When a tracked robot crosses a kerb, the lower run of its rubber belt is pushed up toward a battery box, and this part has to stop it and let it slide past. It hangs from the box's flat underside, 184 mm long, on three M4 studs 60 mm apart that stand 13 mm out along the middle of the belt. At rest the belt's inner face lies 64.5 mm below the box. Two rows of rubber lugs stand 20 mm up from that face, with 21 mm free between them. The nearest wheel comes within 128 mm of the middle stud, measured lengthwise. At worst the whole loaded robot, 316 N, rests here while the belt moves, with grit and water about. 120 a year.

The belt must slide here under load, so I choose HDPE, which is slippery, tough and doesn't mind wet grit. It is routed from 19 mm plate, which runs in the 21 mm gap with 1 mm free on each side.

The height is 28 mm. The lugs reach 20 mm above the belt's face, so they stay 8 mm short of the box when the belt lies on the sole. The belt then has risen 36.5 mm.

The skid is 224 mm long, 20 mm beyond the box at each end, so the belt meets plastic before it can reach the box's edge. Both ends slope at 45 degrees and run into the sole with a 15 mm radius, which leads a moving belt in without a corner to catch it.

The stud holes are counterbored 11 mm wide from below, leaving a 6 mm web under each nut. The studs end 15 mm above the sole, out of the belt's way even when the plastic has worn.

The model, in CadQuery:

```python
"""Track skid. On a kerb or a stair's nose the belt slides along its sole, with the lugs 8 mm short of the box, which it touches at y = 0."""

import cadquery as cq

SKID_L, SKID_SOLE, SKID_H, SKID_NOSE, SKID_R = 224, 176, 28, 4, 15  # under each battery box, between the rows of lugs
SKID_STUDS, SKID_WEB = (-60, 0, 60), 6
DISC_T = 19
NUT_CBORE_D = 11
CLEAR = {3: 3.4, 4: 4.5, 5: 5.5}


def both_sides(points):
    """A closed outline from its right half."""
    return [*points, *((-x, y) for x, y in reversed(points))]


skid = (
    cq.Workplane("XY")
    .polyline(both_sides([(SKID_SOLE / 2, -SKID_H), (SKID_L / 2, -SKID_NOSE), (SKID_L / 2, 0)]))
    .close()
    .extrude(DISC_T)
    .edges("|Z")
    .edges("<Y")
    .fillet(SKID_R)
)
skid = (
    skid.copyWorkplane(cq.Workplane("XZ", origin=(0, -SKID_H, DISC_T / 2)))
    .pushPoints([(x, 0) for x in SKID_STUDS])
    .cboreHole(CLEAR[4], NUT_CBORE_D, SKID_H - SKID_WEB)
)

result = skid
```
